Needed 20,000 times a year, this ring keeps glycol brake fluid at up to 160 bar behind a caliper's piston, and draws the piston back by 0.1 to 0.3 mm when the pressure falls, so that the pads run free. The chromed piston measures 47.92 mm and slides in a 48 mm bore. The ring lies in a groove in that bore, 54 mm across and 4 mm wide, whose front edge has a 0.6 mm chamfer. As pads wear the piston creeps forward through it by 21.5 mm.

To pull the piston back, the ring must grip it and bend with it, which a square-cut section does and a round one does poorly. I mould it in EPDM, since glycol fluid swells many other rubbers.

The section is 2.9 mm wide and 3.5 mm high. Between groove and piston there is 3.04 mm, so the rubber is squeezed by 13% and seals before any pressure arrives. The free bore is 47 mm, a light stretch on the piston.

The groove is 1.1 mm wider than the ring, and the rubber fills about 83% of the space, which leaves room for squeeze and swelling. Under pressure the ring leans into the chamfer, and it straightens afterwards. How far it really draws the piston back has to be measured.

The part in CadQuery (millimetres):

```python
"""Piston seal."""

import cadquery as cq

SEAL_GROOVE_D = 54
SEAL_W, SEAL_H = 2.9, 3.5

inside = SEAL_GROOVE_D - 2 * SEAL_H
outside = SEAL_GROOVE_D
length = SEAL_W

result = cq.Workplane("XY").circle(outside / 2).circle(inside / 2).extrude(length)
```
